A glass syringe barrel needs an end fitting that backs its front plug and carries a removable outlet hub. With the glass's front end as zero and forward as minus, the glass is ground to 40.4 mm over its first 7 mm, and the plug's 40.2 mm rim fills −1 to 0 mm. The hub has an M8 x 0.75 thread from −4.2 to −0.5 mm and pulls with 170 N; its band starts at −5.5 mm and must not touch. The plug pushes forward with 664 N at 6.9 bar, and with up to 700 N when a pump runs the plunger into it. The glass must not be strained between 10 and 70 °C. The syringe also rests on this part and on flats 22.5 mm from the axis at its other end, and should lie level. 2,000 a year.

The plug's 700 N has to reach the glass without threads or clamps on it, so the cap is a plain cup glued over the ground end. Its 40.8 mm bore leaves 0.2 mm a side for flexible epoxy. Over about 850 mm² the shear is 0.82 MPa.

I choose stainless steel 430 because it expands about half as much as brass, so the glue line has less mismatch to take up. The cap is turned, bored and tapped from bar, then polished and passivated.

The floor is 4 mm thick, from −5 to −1 mm. It engages 3.2 mm of the hub's thread, about four turns, and stays 0.5 mm short of the hub's band.

An outside diameter of 45 mm makes the syringe lie level and leaves a 2.1 mm wall. The front edge has a 0.8 mm chamfer and the mouth 0.3 mm.

The model, in FreeCAD:

```python
"""Front cap. X = 0 is its front face, 5 mm ahead of the glass's front end; +X runs back along the glass."""

import FreeCAD as App
import Part
from FreeCAD import Vector

END_D = 40.4
GLUE_D = END_D + 0.4  # flexible epoxy, cured cold; its 0.2 line takes up the small mismatch of 430 steel and glass
EDGE = 0.3
CAP_D, CAP_L, CAP_CHAMFER = 45, 12, 0.8
CAP_FLOOR = 4
HUB_THREAD = 8

section = Part.Face(Part.makePolygon([
    Vector(0, HUB_THREAD / 2, 0),
    Vector(CAP_FLOOR, HUB_THREAD / 2, 0),
    Vector(CAP_FLOOR, GLUE_D / 2, 0),
    Vector(CAP_L - EDGE, GLUE_D / 2, 0),
    Vector(CAP_L, GLUE_D / 2 + EDGE, 0),
    Vector(CAP_L, CAP_D / 2 - EDGE, 0),
    Vector(CAP_L - EDGE, CAP_D / 2, 0),
    Vector(CAP_CHAMFER, CAP_D / 2, 0),
    Vector(0, CAP_D / 2 - CAP_CHAMFER, 0),
    Vector(0, HUB_THREAD / 2, 0),
]))
cap = section.revolve(Vector(0, 0, 0), Vector(1, 0, 0), 360)

result = cap
Part.show(result)
```
